- **Purpose:** floor of a table's drawer case, and the plate that the four legs hang from.
- **Datum:** middle of the front edge, underside; y back, z up.
- **Case sides:** inner faces at x = ±322.5, y = 0 to 340. On z = 7.5 they carry cam bolts at y = 45 and 268 and 8 mm dowel holes at y = 77 and 236.
- **Legs:** 60 × 25 tops under it, centred at x = ±298.5, y = 12.5 and 300.5. Each has an M6 barrel nut 45 down on its axis, and 8 mm dowels standing 10 up at 15 to each side in x.
- **Crossbar:** below, with a cam for a bolt at x = 0, y = 300.5.
- **Back:** stands on it, with dowels at x = ±192, y = 332.5.
- **Drawer:** its lowest screws pass 3 above z = 15; its front shuts against y = 0.
- **Loads:** up to about 175 N per leg; 7.5 N m per leg from a push.
- **Yearly:** 10,000, indoors.

The legs need a strong pull without a thread in board, so their bolts pass right through: four 7 mm holes for M6, with heads 2 high that clear the drawer's 3. A pair of 8 × 12 dowel holes from below flanks each bolt and keeps the leg from turning. They stop 3 short of the upper face.

The board is MDF, 645 × 340 × 15, which fills the width between the sides. In each end, 8 mm holes 34 deep lead the sides' bolts to two cams. The cam bores open upward, where a screwdriver reaches them before the top is on. Dowel holes 20 deep sit beside them in the ends.

Two dowel holes in the upper face place the back. One 5 × 12 pilot below takes the crossbar's bolt. With holes in both faces the board is turned over once on the router, then sealed and painted.

CAD program (CadQuery, mm):

```python
"""Floor."""

import cadquery as cq

HANDS = (-1, 1)
WIDTH = 675
DEPTH = 355
BOARD = 15
CASE_D = DEPTH - BOARD
INNER_W = WIDTH - 2 * BOARD
BACK_Y = CASE_D - BOARD / 2
FLOOR_CAM_Y, FLOOR_DOWEL_Y = (45, 268), (77, 236)
BACK_DOWEL_X = 192
LEG_W, LEG_T, LEG_INSET = 60, 25, 9
FRAME_D = 313
LEG_X = WIDTH / 2 - LEG_INSET - LEG_W / 2
REAR_LEG_Y = FRAME_D - LEG_T / 2
LEG_Y = (LEG_T / 2, REAR_LEG_Y)
LEG_DOWEL_X = (-15, 15)  # a glued dowel on each side of each leg's bolt
DOWEL_D = 8
DOWEL_L = 30
DOWEL_IN_FACE = 10
DOWEL_SPARE = 2
DOWEL_FACE_HOLE = (DOWEL_D, DOWEL_IN_FACE + DOWEL_SPARE)  # a hole is (diameter, depth)
DOWEL_EDGE_HOLE = (DOWEL_D, DOWEL_L - DOWEL_IN_FACE)  # the dowel is tapped home in the edge
CAM_D, CAM_H, CAM_AXIS, CAM_B = 15, 11.5, 7.5, 34  # 15 mm cam, bored 34 from the edge
CAM_UNDER = CAM_H - CAM_AXIS + 0.5  # the bore's floor, below the bolt's axis
PIN_THREAD_L = 11
PIN_FACE_HOLE, PIN_EDGE_HOLE = (5, PIN_THREAD_L + 1), (8, CAM_B)
BOLT_HOLE = 7


def cam_hole(thickness):
    return CAM_D, thickness / 2 + CAM_UNDER


def pins(plane, points, d, depth):
    """Cylinders to cut away, from points of the plane along its normal."""
    return plane.pushPoints(points).circle(d / 2).extrude(depth)


end = INNER_W / 2
floor = (
    cq.Workplane("XY")
    .box(INNER_W, CASE_D, BOARD, centered=(True, False, False))
    .faces(">Z")
    .workplane(origin=(0, 0, BOARD))
    .pushPoints([(s * (end - CAM_B), y) for s in HANDS for y in FLOOR_CAM_Y])
    .hole(*cam_hole(BOARD))
    .faces(">Z")
    .workplane(origin=(0, 0, BOARD))
    .pushPoints([(s * LEG_X, y) for s in HANDS for y in LEG_Y])
    .hole(BOLT_HOLE)
    .faces(">Z")
    .workplane(origin=(0, 0, BOARD))
    .pushPoints([(s * BACK_DOWEL_X, BACK_Y) for s in HANDS])
    .hole(*DOWEL_FACE_HOLE)
)

underside = cq.Workplane("XY")
leg_dowels = [(s * LEG_X + x, y) for s in HANDS for y in LEG_Y for x in LEG_DOWEL_X]
floor = floor.cut(pins(underside, leg_dowels, *DOWEL_FACE_HOLE))
floor = floor.cut(pins(cq.Workplane("XY"), [(0, REAR_LEG_Y)], *PIN_FACE_HOLE))  # for the crossbar

for s in HANDS:
    for ys, (d, depth) in ((FLOOR_CAM_Y, PIN_EDGE_HOLE), (FLOOR_DOWEL_Y, DOWEL_EDGE_HOLE)):
        edge = cq.Workplane("YZ", origin=(s * end, 0, BOARD / 2))
        floor = floor.cut(pins(edge, [(y, 0) for y in ys], d, -s * depth))

result = floor
```
